In an exercise machine driven by the user's legs, a chain turns this sprocket, which passes its torque on through a slip clutch.

- Chain: ISO 606 05B-1, with 8 mm pitch, 5 mm rollers and 3 mm between the inner plates.
- The driving wheel has 38 teeth and turns at 60 rpm; the clutch shaft should turn at about 95 rpm.
- The sprocket is gripped between two oiled bronze rings, 42 mm across, under 1,440 N. Each ring has a 24 mm spigot, 1.2 mm long, on which the sprocket runs while it slips.
- It slips at 5.5 N m, and both faces must stay smooth.
- 20 machines a year, one in each.

The speeds fix the teeth: 38 × 60/95 = 24. That gives a pitch radius of 30.6 mm, so the chain pulls 180 N at slip and its plates clear the 42 mm rings.

The rings do the driving and the bearing, so a flat disc is enough, with no hub, key or bolt holes. I laser-cut it from pickled S355 sheet, whose smooth surface serves directly as the friction face.

It is 2.66 mm thick. That fits between the chain's inner plates with 0.34 mm to spare, and keeps the two spigots, 2.4 mm together, from touching before the rings grip. The bore is 24.2 mm, so the disc turns freely on the spigots when the clutch slips.

The part in FreeCAD (millimetres):

```python
"""Sprocket."""

import math

import FreeCAD as App
import Part
from FreeCAD import Vector


def sin(degrees):
    return math.sin(math.radians(degrees))


def cos(degrees):
    return math.cos(math.radians(degrees))


CHAIN_PITCH = 8
CHAIN_ROLLER = 5
SPROCKET_TEETH = 24
SPROCKET_T = 2.66
SPROCKET_TIP = 2
CLUTCH_SPIGOT = 24
CLUTCH_PLAY = 0.2


def sprocket_outline(teeth):
    """ISO 606 teeth; a gap points along +X."""
    pitch_r, seat = CHAIN_PITCH / 2 / sin(180 / teeth), 0.52 * CHAIN_ROLLER
    half_seat, tip_r, tip_gap = 70 - 45 / teeth, pitch_r + SPROCKET_TIP, 0.41 * 360 / teeth
    root = [Vector(pitch_r - seat * cos(a), seat * sin(a), 0) for a in (-half_seat, 0, half_seat)]
    tips = [Vector(tip_r * cos(a), tip_r * sin(a), 0) for a in (-tip_gap, tip_gap, 360 / teeth - tip_gap)]
    edges = []
    for k in range(teeth):
        turn = App.Rotation(Vector(0, 0, 1), k * 360 / teeth)
        a, b, c, before, after, following = (turn.multVec(p) for p in root + tips)
        edges += [
            Part.LineSegment(before, a).toShape(),
            Part.Arc(a, b, c).toShape(),
            Part.LineSegment(c, after).toShape(),
            Part.LineSegment(after, following).toShape(),
        ]
    return Part.Face(Part.Wire(edges))


outline = sprocket_outline(SPROCKET_TEETH)
outline.translate(Vector(0, 0, -SPROCKET_T / 2))
sprocket = outline.extrude(Vector(0, 0, SPROCKET_T))
bore = Part.makeCylinder((CLUTCH_SPIGOT + CLUTCH_PLAY) / 2, SPROCKET_T + 2, Vector(0, 0, -SPROCKET_T / 2 - 1))

result = sprocket.cut(bore)
Part.show(result)
```
